- Rear half of a robot's head. It hangs on the tilt servo and carries the front half with its display; the whole head is about 1.4 kg.
- Datum: middle of the tilt axis; x along it, y to the rear, z up. Tilt ±25°, pan ±75°; toward the ends of the pan a full bow meets the collar, and software must limit it.
- Servo: rear face at y 17, four M2.5 threads 5 mm deep at x ±8, z 12 and 36. A bus plug stands 4 mm out of that face, from z -5 to 5. Stall torque 7.3 N m.
- Front half: meets at y -10. It has sockets 8.2 mm wide and 2.3 mm deep at x ±62, z 100 and x ±80, z 215, with holes for 3.5 mm thread-forming screws behind them. The halves may differ by 0.7 mm.
- Collar: a hollow ball of radius 65.5 mm about the datum, with its rear edge at z 13; no finger may get in.
- A fork, 52 x 44 mm, stands up through the head's foot from z -37.
- Visible and touched. 25 a year.

The collar decides the lower end: a ball of radius 62 mm about the tilt axis keeps a 3.5 mm gap as the head turns and nods, up to 20° backward. At the full 25° the nape, which swells out of the ball, passes the collar's rear edge 64.3 mm from the axis: only about 1 mm is left, still to be gauged. Toward the ends of the pan a full bow brings the chin onto the collar, so software must stop it short. The ball is cut off 40 mm below the axis, with a 90 mm opening for the fork.

A closed, doubly curved shell with inside bosses, 25 times a year, suits sintered PA12. The wall is 2.5 mm, sanded and painted.

A solid seat, 30 mm wide, reaches in to the servo's rear face. Stall torque pulls on screws 24 mm apart: 7.3/0.024 = 304 N, 152 N each, or about 16 MPa under a head. So each head bears on 4 mm of nylon at the bottom of a deep hole.

Four spigots, 7.5 mm across and 2 mm long, line up the front half with the 0.7 mm of play it needs. Its screws pass through them from behind, so the face shows none, and the front comes off with the servo still in place.

The model, in CadQuery:

```python
"""Head back."""

import math
import cadquery as cq

CLEAR = {2.5: 2.9, 3: 3.4, 4: 4.5, 5: 5.5, 6: 6.6}  # clearance holes
LEAD_IN = 0.5
NECK_RIM = -40
NECK_BORE = 90
HEAD = ((-52, 34, -34, 34, 2), (-42, 46, -46, 46, 2), (-30, 54, -54, 54, 2), (-15, 60, -60, 60, 2), (0, 62, -62, 62, 2), (19, 60, -61, 58, 2),
        (32, 61, -81, 53, 2), (47, 69, -105, 51, (2.3, 2)),
        (71, 80, -115, 50, (2.8, 2.1)), (118, 94, -118, 62, (3.2, 2.2)), (177, 106, -119, 82, (3.2, 2.2)), (221, 104, -121, 83, (3.2, 2.2)),
        (257, 89, -119, 67, (3.3, 2.2)), (284, 63, -97, 38, (2.6, 2.1)), (296, 32, -60, 5, 2.1), (300, 6, -33, -20, 2))
HEAD_WALL, HEAD_SPLIT = 2.5, -10
HEAD_SCREWS, HEAD_SPIGOT, HEAD_PLAY = ((62, 100), (80, 215)), (7.5, 2), 0.7  # x and z, both sides; spigots there line the halves up
BIG_WIDTH, BIG_SIDES = 34, (12, 36)
SIDE_PITCH = 16
FAR = 400  # past any cover


def rods(d, spots, y, length):
    """Rods along y from the given y, at spots of (x, z)."""
    return cq.Workplane("XZ", origin=(0, y, 0)).pushPoints(spots).circle(d / 2).extrude(-length)


def even(rows, count):
    """Rows at even steps along the profile, on curves that pass through the given ones and never overshoot them."""
    flat = [(*r[:4], *(r[4] if isinstance(r[4], tuple) else (r[4], r[4]))) for r in rows]
    steps = [math.hypot(b[0] - a[0], max(abs(v - u) for u, v in zip(a[1:4], b[1:4]))) for a, b in zip(flat, flat[1:])]
    rates = [[(v - u) / h for u, v in zip(a, b)] for a, b, h in zip(flat, flat[1:], steps)]
    slopes = [rates[0], *([2 * p * q / (p + q) if p * q > 0 else 0 for p, q in zip(a, b)] for a, b in zip(rates, rates[1:])), rates[-1]]
    run, out = [sum(steps[:i]) for i in range(len(steps) + 1)], []
    for i in range(count):
        s = i * run[-1] / (count - 1)
        k = max(j for j in range(len(steps)) if run[j] <= s)
        t, h = (s - run[k]) / steps[k], steps[k]
        out.append([(1 + 2 * t) * (1 - t) ** 2 * a + t * (1 - t) ** 2 * h * p + t * t * (3 - 2 * t) * b + t * t * (t - 1) * h * q
                    for a, b, p, q in zip(flat[k], flat[k + 1], slopes[k], slopes[k + 1])])
    return out


def section(z, half, front, back, full_front, full_back, count=28):
    """Points round one row, from the middle of the back."""
    points = []
    for k in range(count):
        c, s = -math.sin(2 * math.pi * k / count), math.cos(2 * math.pi * k / count)
        n = full_back if s > 0 else full_front
        r = (abs(c) ** n + abs(s) ** n) ** (-1 / n)
        y = (front + back) / 2 + (back - front) / 2 * s * r
        points.append(cq.Vector(half * c * r, y, z))
    return points


def skin(rows, inset=0):
    """The smooth solid through the rows, or the one that lies inset inside it."""
    net = [section(*row) for row in even(rows, 2 * len(rows) + 2)]
    wires = []
    for i, ring in enumerate(net):
        below, above = net[max(i - 1, 0)], net[min(i + 1, len(net) - 1)]
        normals = [(ring[(k + 1) % len(ring)] - ring[k - 1]).cross(above[k] - below[k]).normalized() for k in range(len(ring))]
        drop = inset * sum(n.z for n in normals) / len(normals)
        points = [p - cq.Vector(0, 0, drop) - cq.Vector(n.x, n.y, 0) * ((inset - drop * n.z) / (1 - n.z ** 2))
                  for p, n in zip(ring, normals)]
        edge = cq.Edge.makeSpline(points, periodic=True, parameters=list(range(len(points) + 1)))
        wires.append(cq.Wire.assembleEdges([edge]))
    return cq.Workplane(obj=cq.Solid.makeLoft(wires))


HEAD_SPOTS = [(side * x, z) for x, z in HEAD_SCREWS for side in (-1, 1)]
TILT_SCREWS = [(side * SIDE_PITCH / 2, z) for z in BIG_SIDES for side in (-1, 1)]
SHELL_GRIP = 4  # nylon under a screw's head

# seat of the tilt servo
seat = cq.Workplane("XY", origin=(0, BIG_WIDTH / 2, BIG_SIDES[0] - 6)).box(
    2 * (SIDE_PITCH - 1), FAR, BIG_SIDES[1] - BIG_SIDES[0] + 12, centered=(True, False, False)
)
room = skin(HEAD, HEAD_WALL).cut(seat).cut(rods(11, HEAD_SPOTS, HEAD_SPLIT, FAR))

back = cq.Workplane("XY", origin=(0, HEAD_SPLIT, NECK_RIM)).box(2 * FAR, FAR, FAR, centered=(True, False, False))
neck = cq.Workplane("XY", origin=(0, 0, NECK_RIM)).circle(NECK_BORE / 2).extrude(10)
spigots = rods(HEAD_SPIGOT[0], HEAD_SPOTS, HEAD_SPLIT, -HEAD_SPIGOT[1]).faces("<Y").edges().chamfer(LEAD_IN)

head = (
    skin(HEAD)
    .intersect(back)
    .cut(room)
    .cut(neck)
    .union(spigots)
    .cut(rods(3.5 + HEAD_PLAY, HEAD_SPOTS, HEAD_SPLIT + SHELL_GRIP, -(SHELL_GRIP + HEAD_SPIGOT[1])))
    .cut(rods(7.6, HEAD_SPOTS, HEAD_SPLIT + SHELL_GRIP, FAR))
    .cut(rods(CLEAR[2.5], TILT_SCREWS, BIG_WIDTH / 2 + SHELL_GRIP, -SHELL_GRIP))
    .cut(rods(5.8, TILT_SCREWS, BIG_WIDTH / 2 + SHELL_GRIP, FAR))
)

result = head
```
